An air hose (10 mm) and a bus cable (8 mm) reach a gripper through the hollow shaft of its wrist motor. That shaft spins at up to 3,000 rpm and would wear them through. They need a shield that turns slowly with the tool flange.

- Datum: the flange's lower face, z 0, upward.
- Flange: a seat bored 24.2 mm, from z 8 to z 20.
- Motor: a 26 mm bore that ends at z 275.
- The shield must come out above the motor and touch nothing that spins.
- The only load is the rubbing of hose and cable.
- 40 a year.

Hose and cable side by side need 18 mm, and the motor leaves 26. A thin tube fits between: 24 mm outside with a 1.5 mm wall gives a 21 mm bore and 1 mm of air all round.

It is 280 mm long. From the foot of its seat at z 8 it reaches z 288, 13 mm above the motor, so the lines never meet the spinning bore.

I saw it from drawn 6061 tube and anodise it against the rubbing. It needs no machined seat, because adhesive fills the 0.1 mm gap in the flange. The seat is only 12 mm long, though, and that gap would let the top lean by more than the 1 mm of air. The tube must be held square to the flange while the adhesive sets.

A square, sawn edge would cut into the hose and cable that rub over it. So I round the edge of the bore to 1 mm at both ends, before the tube is anodised. That leaves 0.5 mm of the wall flat.

The part in CadQuery (millimetres):

```python
"""Hose tube, upward from its foot: z = 0 here is z 8 above the flange's lower face."""

import cadquery as cq

HOSE_TUBE = (24, 1.5, 280)  # keeps hose and cable off the spinning hollow shaft
HOSE_TUBE_R = 1  # on the edges of its bore, which hose and cable rub over


def sleeve(d, wall, length):
    return cq.Workplane("XY").circle(d / 2).circle(d / 2 - wall).extrude(length)


shield = (
    sleeve(*HOSE_TUBE)
    .faces("<Z or >Z")
    .edges(cq.selectors.RadiusNthSelector(0))
    .fillet(HOSE_TUBE_R)
)

result = shield
```
